The left front motor of a small aeroplane tilts: upright it lifts, forward it pulls. This is its propeller. The datum is the motor's seat, on the shaft's axis.
1. Thrust is 13 N at up to 13,000 rpm. Cruise is at 12.5 m/s.
2. It turns clockwise seen from ahead, opposite to its partner on the right.
3. The M5 shaft stands 14 mm above the seat, and a lock nut 6.2 mm high goes on top.
4. A spinner of 13.6 mm radius covers the hub. Its two opposite notches are 11.5 mm wide and reach up to 8 mm above the seat.
5. The aircraft's body is 139 mm from the axis.
6. It must survive handling and grass, and be cheap to replace.
7. 3,000 a year.

Disc size comes first. At 13 N a 203 mm disc needs 166 W in ideal flow; 178 mm would need 190 W. I take 203 mm, which leaves 37 mm to the body.

The pitch must serve both jobs. At 152 mm, the propeller advances at cruise speed from about 4,900 rpm, far below its limit, so there is speed in hand to pull.

Two blades let the notched spinner straddle them. Near the hub the true pitch angle would be about 62 degrees, and the blade's rear edge would dip more than 1 mm below the seat, toward the motor. I flatten the twist there and reach the full angle at 31 mm radius. The chord grows from 10 mm at the spinner to 22 mm at mid-blade, and the thickness falls to about 0.9 mm at the tip.

Glass-filled PA6, injection-moulded, is tough and cheap to repeat. The hub is 7 mm high with a 5.1 mm bore, so the nut still has full thread.

CAD program (CadQuery, mm):

```python
"""Left propeller."""

import math
import cadquery as cq

DRAFT = 1  # degrees on injection mouldings
SHAFT_D = 5
PROP_D = 8 * 25.4
FRONT_PITCH = 6 * 25.4
HUB_D, HUB_H, BLADE_EDGE = 12.5, 7, 0.8
BLADE_ROWS = [(4.5, 8, 3.7, 0.25), (13, 10, 3.4, 0.55), (21, 16.5, 2.8, 0.88), (31, 21, 2.5, 1), (50, 22, 2.1, 1), (70, 18, 1.6, 1), (88, 12.5, 1.1, 1), (98, 8, 0.8, 1), (PROP_D / 2, 4.5, 0.6, 1)]  # radius, chord, thickness, share of the pitch angle


def slope(degrees):
    return math.tan(math.radians(degrees))


def spaced(rows, count):
    """Rows at even steps, on curves that pass through the given ones without overshoot."""
    steps = [math.hypot(b[0] - a[0], max(abs(v - u) for u, v in zip(a[1:], b[1:]))) for a, b in zip(rows, rows[1:])]
    rates = [[(v - u) / h for u, v in zip(a, b)] for a, b, h in zip(rows, rows[1:], steps)]
    slopes = [rates[0], *([2 * p * q / (p + q) if p * q > 0 else 0 for p, q in zip(a, b)] for a, b in zip(rates, rates[1:])), rates[-1]]
    out = []
    for i in range(count):
        s, k = i * sum(steps) / (count - 1), 0
        while k < len(steps) - 1 and s > steps[k]:
            s, k = s - steps[k], k + 1
        t, h = s / steps[k], steps[k]
        out.append(tuple((1 + 2 * t) * (1 - t) ** 2 * a + t * (1 - t) ** 2 * h * p + t * t * (3 - 2 * t) * b + t * t * (t - 1) * h * q
                         for a, b, p, q in zip(rows[k], rows[k + 1], slopes[k], slopes[k + 1])))
    return out


def swell(u):
    """NACA four-digit thickness at the fraction u of the chord; 1 at its fullest."""
    return (0.2969 * math.sqrt(u) - 0.126 * u - 0.3516 * u**2 + 0.2843 * u**3 - 0.1036 * u**4) / 0.1


def foil(x, lead, trail, up, down, edge):
    """A wing section across x."""
    def point(t):
        u = t * t
        half = (up if t > 0 else down) * swell(u) + u * edge / 2
        return cq.Vector(x, -lead - u * (trail - lead), math.copysign(half, t))

    points = [point(k / 10) for k in range(-10, 11)]
    skin = cq.Edge.makeSpline(points, parameters=list(range(len(points))))
    return cq.Wire.assembleEdges([skin, cq.Edge.makeLine(points[-1], points[0])])


def blade_rows(pitch):
    """Radius, chord, thickness and angle."""
    return [(r, chord, thick, share * math.degrees(math.atan(pitch / (2 * math.pi * max(r, 12))))) for r, chord, thick, share in BLADE_ROWS]


def blade_section(r, chord, thick, angle):
    section = foil(r, -0.45 * chord, 0.55 * chord, 0.7 * thick, 0.3 * thick, BLADE_EDGE)
    return section.moved(cq.Location((0, 0, HUB_H / 2), (1, 0, 0), angle))


def propeller(pitch):
    blade = cq.Workplane(obj=cq.Solid.makeLoft([blade_section(*row) for row in spaced(blade_rows(pitch), 18)]))
    end_r = HUB_D / 2 - HUB_H / 2 * slope(DRAFT)
    hub = (
        cq.Workplane("XZ")
        .polyline([(0, 0), (end_r, 0), (HUB_D / 2, HUB_H / 2), (end_r, HUB_H), (0, HUB_H)])
        .close()
        .revolve(360, (0, 0, 0), (0, 1, 0))
    )
    shaft = cq.Workplane("XY").circle((SHAFT_D + 0.1) / 2).extrude(HUB_H)
    return hub.union(blade).union(blade.rotate((0, 0, 0), (0, 0, 1), 180)).cut(shaft)


result = propeller(FRONT_PITCH).mirror("YZ")
```
